Two of these members and two cross members form the top frame of a work table, 620 × 960 outside. This one runs along the 620 side. Distances are from its middle.
- The cross members are 40 × 40 tube and meet it at the corners at 45°.
- Legs of 50 × 30 tube are joined underneath at ±238.
- A 12 mm steel plate of 56 kg lies on top. It has M8 threads over the member's centre line at 0 and ±170, and must be pulled down from below, leaving its face clear.
- The plate carries another 500 N.
- Chips and dust must not collect in open tube ends.
- We need 200 a year.

Square tube of 40 × 40 × 3 in S235 is sawn to 620 with mitred ends, so the welded corners close the tubes.

At worst the load stands over one side, which then carries about 775 N with its half of the plate. Placed midway between the legs, that bends the tube by 775 × 476/4 = 92 N m, or about 25 MPa at the middle holes.

Each screw place has two holes in line: 14 in the lower wall, which passes the screw's head, and 9 in the upper wall, which the head clamps. A screw through both walls would squeeze the tube and need to be much longer.

The part in CadQuery (millimetres):

```python
"""Top side."""

import cadquery as cq


def lands_on_wall(tube, spots):
    """Holes for M8 screws that clamp one wall of a tube; their heads pass the other."""
    width, height, wall, corner = tube
    screws = cq.Workplane("XY", origin=(0, 0, height / 2)).pushPoints(spots).circle(9 / 2).extrude(-(wall + 1))
    heads = cq.Workplane("XY", origin=(0, 0, -height / 2)).pushPoints(spots).circle(14 / 2).extrude(wall + 1)
    return screws.union(heads)


TABLE_L = 620
TOP_TUBE = (40, 40, 3, 4)
PLATE_SCREW_X = (-170, 0, 170)
TOP_HOLES = lands_on_wall(TOP_TUBE, [(x, 0) for x in PLATE_SCREW_X])


def square_tube(length, tube):
    width, height, wall, corner = tube
    outside = cq.Workplane("XY").box(length, width, height).edges("|X").fillet(corner)
    inside = cq.Workplane("XY").box(length + 2, width - 2 * wall, height - 2 * wall).edges("|X").fillet(corner - wall)
    return outside.cut(inside)


def mitres(length, width):
    """The plan of a frame's member along x, with its long side to -y."""
    return cq.Workplane("XY").polyline([(-length / 2 - 1, -width / 2 - 1), (length / 2 + 1, -width / 2 - 1), (length / 2 - width - 1, width / 2 + 1), (width + 1 - length / 2, width / 2 + 1)]).close()


rail = (
    square_tube(TABLE_L, TOP_TUBE)
    .intersect(mitres(TABLE_L, TOP_TUBE[0]).extrude(TOP_TUBE[1], both=True))
    .cut(TOP_HOLES)
)

result = rail
```
